Both drive ropes of a joint end here, and here they are wound tight. Heights are from the ropes' plane, along the part's own axis, in mm.
- Two 2 mm ropes arrive in the plane from opposite directions, each 6 from the axis, and turn the part the same way. Each ends in a spliced eye.
- Their tensions add up to 1,050 N, so they turn it with 6.3 N m; their difference pulls it sideways with up to 720 N.
- Below: a disc with a 12 bore, from −1.2 to −3, and then, from −3.2, a sprung lever with a conical seat, 11.85 at its mouth, 12° each side, 3.2 deep, threaded M5. Lever and part swing together in the disc, through 13° in all; a screw can catch the lever while the ropes are set.
- Around: a pocket 17 wide up to +7; screw heads nearby reach +11.2.
- It must be turned and locked at any angle with common hand tools.
- Sweat; five a year.

"Any angle" rules out a ratchet or pins; a cone fits the lever's seat. One M5 of class 10.9 at 5.5 N m pulls with about 5.5 kN. At friction of 0.1 the 12° cone then holds 5,500 × 0.1 × 5.65 / 0.306 = 10 N m, against 6.3. It must be free of grease.

Above the foot comes a 10 mm barrel, on which each rope lies for half a turn at the required 6 mm. Over it stand two horns, 16 mm across, with notches between them. A rope climbs through a notch, and its eye lies round the neck above, where it cannot slip back.

The 13 mm hexagon starts at 11.3 mm, just clear of the screw heads, so an open spanner fits while a key tightens the countersunk screw in its middle. The eyes pass over the hexagon.

All round features are turned in one chucking from 303 stainless; hexagon and notches are milled.

The model, in OpenSCAD:

```openscad
/* Tensioner. A capstan; its origin is in the ropes' plane. To set them: turn it back against the lever's spring and catch the lever with its screw;
ease the cone, wind in with a 13 mm spanner to 6.3 N m, hold it there and tighten its screw to 5.5 N m. The catching screw then turns out freely. */

$fn = 96;

EPS = 0.01;
FIT = 0.04;
LEAD_IN = 0.5;
GROOVE_R = 1.2;
SECTOR_IN = 3;
TENSIONER_HEAD = [13, 4];
TENSIONER_BARREL = 10;  // a capstan for both ropes, with half a turn of each on it; a further half turn takes up 19 mm of each
BARREL_TOP = 4.3;
HORNS = [16, 2.5];  // each rope passes between the two horns, and its eye lies round the neck above them
NOTCH = 4.6;
NECK_L = 4.5;
HORN_TOP = BARREL_TOP + HORNS[1];
TENSIONER_TOP = HORN_TOP + NECK_L + TENSIONER_HEAD[1];
TENSIONER_BORE = 12;  // of the disc's bore, in which the foot turns; the foot is greased, the cone never
TENSIONER_PLAY = 0.06;
TENSIONER_FOOT = TENSIONER_BORE - TENSIONER_PLAY;
CONE_L = 3;
CONE_ANGLE = 12;
CLEAR = 5.5;
SUNK_HEAD = 11.2;

across = TENSIONER_HEAD[0];
high = TENSIONER_HEAD[1];
horns = HORNS[0];
thick = HORNS[1];
barrel = TENSIONER_BARREL;

function cone_d(depth) = TENSIONER_FOOT - 2 * depth * tan(CONE_ANGLE);

// Revolves an outline of (diameter, z) about the z axis.
module turned(corners) {
    rotate_extrude()
        polygon([for (c = corners) [c[0] / 2, c[1]]]);
}

module countersunk(depth) {
    turned([[0, EPS], [SUNK_HEAD, EPS], [SUNK_HEAD, 0], [CLEAR, (CLEAR - SUNK_HEAD) / 2], [CLEAR, -depth], [0, -depth]]);
}

module head() {
    linear_extrude(high)
        intersection() {
            circle(r = across / 2 / cos(30), $fn = 6);
            circle(r = across / 2 + LEAD_IN);
        }
}

// the notches leave the horns round ends
module notch() {
    translate([barrel / 2 + FIT, 0, HORN_TOP - thick / 2])
        rotate([90, 0, 90])
            linear_extrude(horns)
                difference() {
                    square([NOTCH + thick, thick + 2 * EPS], center = true);
                    for (side = [1, -1])
                        translate([side * (NOTCH + thick) / 2, 0])
                            circle(d = thick);
                }
}

difference() {
    union() {
        turned([[0, -SECTOR_IN - CONE_L], [cone_d(CONE_L), -SECTOR_IN - CONE_L], [TENSIONER_FOOT, -SECTOR_IN], [TENSIONER_FOOT, -GROOVE_R], [barrel, -GROOVE_R],
                [barrel, BARREL_TOP], [horns, BARREL_TOP], [horns, HORN_TOP], [barrel, HORN_TOP],
                [barrel, TENSIONER_TOP - high + EPS], [0, TENSIONER_TOP - high + EPS]]);
        translate([0, 0, TENSIONER_TOP - high])
            head();
    }
    for (a = [0, 180])
        rotate(a)
            notch();
    translate([0, 0, TENSIONER_TOP])
        countersunk(2 * TENSIONER_TOP);
}
```
